Fume from a laser cutting table passes through round ports that open and shut as the cut moves on. This part is the moving shutter.

- It closes a 114 mm port in the flat side of a duct. The flat is 138 mm high, with the port at its middle.
- It moves square to that side inside a box with a free height of 144 mm.
- The box's inlet, in its top, spans 9 to 123 mm from the duct. The shutter must leave all of it free when open, after 123 mm of travel, and cut it off from the duct when shut.
- An air cylinder's 12 mm rod carries it, with an M8 thread in the rod's end. The push is 480 N when shut.
- Warm, dusty air; a little leakage is harmless.
- Needed: 1200 a year.

A flat plate against a flat duct wall seals well enough for fume and has no hinge for dust to jam. The diameter is 134 mm: it overlaps the port by 10 mm all round, stays 2 mm inside the duct's flat at top and bottom, and has 5 mm of air to the box.

Thickness follows from the cylinder, which keeps pushing after the disc has seated. With 480 N round the 9 mm screw hole and a 114 mm ring as support, a 4 mm plate sees about 105 MPa at the hole's edge, less than half the 235 MPa yield of S235. At 123 mm of lift its near face is just level with the end of the inlet, so the thickness takes nothing from the opening.

One 9 mm hole takes an M8 screw into the rod. The screw's head faces the duct and enters the port, so it does not keep the disc off its seat. The disc is laser cut and zinc plated; no second operation is needed.

The model, in CadQuery:

```python
"""Damper disc."""

import cadquery as cq

DAMPER_D = 134
DAMPER_T = 4
CLEARANCE = {3: 3.4, 4: 4.5, 5: 5.5, 6: 6.6, 8: 9, 10: 11, 24: 26}
DAMPER_SCREW_D = 8

result = (
    cq.Workplane("XY")
    .circle(DAMPER_D / 2)
    .circle(CLEARANCE[DAMPER_SCREW_D] / 2)
    .extrude(DAMPER_T)
)
```
